- Job: the tapering end of a drone's left wing, between the outer panel and a small end cap.
- Datum: leading edge of the inner end face.
- Inner face, glued to the outer panel: chord 189 mm, 11% thick, tail 7.5 mm below the nose.
- Outer face, 93 mm further out: chord 134 mm, 9% thick, nose 55 mm back and 1.5 mm up, tail 5.5 mm up. The cap's tongue enters here: 40 x 6.2 mm, 4 mm long, starting 81 mm back, its middle 5.8 mm up.
- Two carbon tubes end 18 mm inside and are glued: 8 mm across at 22 mm back and 2.5 mm up; 6 mm across at 114 mm back, level with the datum.
- The aileron's 3 mm pin is glued in 136 mm back and 1.2 mm down, rising outward by 0.3°.
- Lift: 6 N, cap included, about 53 mm out.
- Outdoors, -20 to 40 °C; 60 a year.

Little load reaches a wing's end: 6 N at 53 mm is 0.32 N m at the inner face. So this panel is a shell of 0.8 mm PA12 with 0.9 mm end ribs, and weight decides the rest.

The two tubes sit in bores 0.2 mm larger, 18.5 mm deep, with 1 mm of wall round them. A thin web ties each bore to both skins. Beyond the tubes, one more web keeps the skins apart. The aileron's pin has a glued seat 10.5 mm deep.

The leading edge sweeps back strongly, and a plain offset would thin the wall behind it. The hollow's nose is therefore set back more and more toward the outer end, by up to 1.5 mm.

Powder printing makes the closed shell without supports. The loose powder leaves through a window in the inner rib and through the opening for the cap's tongue. The panel stands on its inner rib, with the tube bores upright.

The part in CadQuery (millimetres):

```python
"""Tip panel left, in the wing's axes: x forward, y outward, z up.

The brief's datum, the leading edge of the inner end face, lies at (-24, 527, 12.5).
"""

import math
import cadquery as cq

SKIN = 0.8
EDGE = 0.9                       # thickness of the trailing edges
WING_ROOT = (103, 0, -228, 13, 0, 0.11, 0.03)
WING_END = (527, -24, -213, 12.5, 5, 0.11, 0.03)
WING_TIP = [WING_END, (545, -27, -212.5, 12.5, 5.5, 0.11, 0.03), (565, -33, -212, 12.5, 7, 0.108, 0.03),
            (585, -43, -212, 12.5, 10, 0.104, 0.029), (603, -57, -212.5, 13, 13.5, 0.098, 0.027),
            (620, -79, -213, 14, 18, 0.09, 0.024)]
AILERON_Y = 289


def between(a, b, where):
    """The station at `where` on straight lines through stations a and b."""
    return tuple(p + (q - p) * (where - a[0]) / (b[0] - a[0]) for p, q in zip(a, b))


def wing_at(y):
    return between(WING_ROOT, WING_END, y)


def foil_point(station, u, side, wall=0):
    """A point of a NACA four-digit section, u squared along its chord, above (1) or below (-1), `wall` under the skin."""
    y, nose, tail, nose_z, tail_z, thick, camber = station

    def outer(v):
        s, chord = v * v, nose - tail
        half = 5 * thick * chord * (0.2969 * v - 0.126 * s - 0.3516 * s ** 2 + 0.2843 * s ** 3 - 0.1036 * s ** 4) + EDGE / 2 * s
        return cq.Vector(nose - s * chord, y, nose_z + (tail_z - nose_z) * s + camber * chord * 4 * s * (1 - s) * (1.2 - 0.4 * s) + side * half)

    along = (outer(u + 0.001) - outer(u - 0.001)).normalized()
    return outer(u) + cq.Vector(-along.z, 0, along.x) * (wall * side)


def foil_z(station, x, side):
    return foil_point(station, math.sqrt((station[1] - x) / (station[1] - station[2])), side).z


def wing_z(x, y, side):
    return foil_z(wing_at(y), x, side)


def foil_points(station, side, wall=0, count=9):
    """Points from nose to tail; a room starts where its two sides part, and ends where it is 0.8 high."""
    high = lambda u: foil_point(station, u, 1, wall).z - foil_point(station, u, -1, wall).z
    first, last = 0, 1
    while wall and high(first + 0.002) < 0:
        first += 0.002
    while wall and high(last) < 0.8:
        last -= 0.002
    nose = (foil_point(station, first, 1, wall) + foil_point(station, first, -1, wall)) * 0.5
    return [nose, *(foil_point(station, first + (last - first) * k / (count - 1), side, wall) for k in range(1, count))]


def curve(points):
    return cq.Edge.makeSpline(points, parameters=list(range(len(points))))


def foil(station, wall=0):
    upper, lower = foil_points(station, 1, wall), foil_points(station, -1, wall)
    return cq.Wire.assembleEdges([curve(upper), curve(lower), cq.Edge.makeLine(upper[-1], lower[-1])])


def foil_loft(stations, wall=0):
    return cq.Workplane(obj=cq.Solid.makeLoft([foil(s, wall) for s in stations]))


FAR = 700                        # beyond every piece


def block(x=(-FAR, FAR), y=(-FAR, FAR), z=(-FAR, FAR)):
    size = [max(r) - min(r) for r in (x, y, z)]
    return cq.Workplane("XY", origin=(min(x), min(y), min(z))).box(*size, centered=False)


def about(middle, width):
    return middle - width / 2, middle + width / 2


PUSH, SLIDE = 0.2, 0.3           # play of printed seats that are glued, and that slide or turn
RIB = 0.9
FRAME = 3
MAIN_SPAR, REAR_SPAR = (-46, 15, 10), (-138, 12.5, 8)   # x, z, diameter of the wing's inner tubes; this panel's slide in them and are 2 thinner
SPAR_WALL = 1
OUTER_SPAR = (305, 545)
MID_BAY = (-56, -130)            # window in the rib, between the spars
TIP_WEB = -95
TIP_KEY = ((-105, -145), 4, 18.3, 6.2)          # x from and to, length, z, height
HINGE_X = -160
HINGE_PIN = 3
HINGE_SEAT = 10.5


def hinge_at(y):
    """The aileron's hinge point at y."""
    return cq.Vector(HINGE_X, y, (wing_z(HINGE_X, y, 1) + wing_z(HINGE_X, y, -1)) / 2)


def hinge_line(y):
    a, b = hinge_at(AILERON_Y), hinge_at(WING_END[0])
    return a + (b - a) * ((y - a.y) / (b.y - a.y))


def pin_bore(y0, y1, play):
    start = hinge_line(y0)
    way = hinge_line(y1) - start
    return cq.Workplane(obj=cq.Solid.makeCylinder((HINGE_PIN + play) / 2, way.Length, start, way))


def spar_rod(spar, y0, y1, more):
    x, z, d = spar
    return cq.Workplane("XZ", origin=(x, y0, z)).circle((d + more) / 2).extrude(y0 - y1)


def spar_bore(spar, y0, y1, less=0, lead_in=0.4):
    """A hole for a spar, with a chamfer at the mouth."""
    x, z, d = spar
    r = (d - less + SLIDE) / 2
    mouth = cq.Solid.makeCone(r + lead_in, r, lead_in, cq.Vector(x, y0, z), cq.Vector(0, 1, 0))
    return spar_rod(spar, y0, y1, SLIDE - less).union(cq.Workplane(obj=mouth))


def bay(stations, front, back, inset=FRAME):
    """A window through ribs and frames."""
    wires = []
    for station in stations:
        xs = [front + (back - front) * k / 3 for k in range(4)]
        upper, lower = ([cq.Vector(x, station[0], foil_z(station, x, side) - side * inset) for x in xs] for side in (1, -1))
        wires.append(cq.Wire.assembleEdges([curve(upper), cq.Edge.makeLine(upper[-1], lower[-1]),
                                            curve(lower[::-1]), cq.Edge.makeLine(lower[0], upper[0])]))
    return cq.Workplane(obj=cq.Solid.makeLoft(wires, True))


def tip_key(play):
    """The tongue that sets the cap on the tip panel."""
    y, ((x0, x1), long, z, high) = WING_TIP[-1][0], TIP_KEY
    return block((x0 + play, x1 - play), (y - long - play, y + 0.5), about(z, high + 2 * play))


def make_tip_panel_left():
    y0, y1 = WING_TIP[0][0], WING_TIP[-1][0]
    ends = OUTER_SPAR[1] + 0.5
    inside = [(y, nose - (y - y0) / 60, *rest) for y, nose, *rest in WING_TIP]      # keeps the wall behind the swept edge
    solid = [block(y=(y0 - 1, y0 + RIB)), block(y=(y1 - RIB, y1 + 1)), block(about(TIP_WEB, SKIN), (y0 + 14, y1 - 14)), pin_bore(y0, y0 + 12, 3.4)]
    solid += [spar_rod(spar, y0, ends + 1, PUSH - 2 * SPAR_WALL + 2) for spar in (MAIN_SPAR, REAR_SPAR)]
    solid += [block(about(spar[0], SKIN), (y0, ends)) for spar in (MAIN_SPAR, REAR_SPAR)]
    room = foil_loft(inside, SKIN)
    for tool in solid:
        room = room.cut(tool)
    piece = (
        foil_loft(WING_TIP)
        .cut(room)
        .cut(bay([wing_at(y0 - 1), wing_at(y0 + RIB + 0.5)], *MID_BAY))
        .cut(tip_key(0.1))
    )
    for spar in (MAIN_SPAR, REAR_SPAR):
        piece = piece.cut(spar_bore(spar, y0, ends, less=2 * SPAR_WALL + SLIDE - PUSH))
    return piece.cut(pin_bore(y0 - 1, y0 + HINGE_SEAT, PUSH))


result = make_tip_panel_left()
```
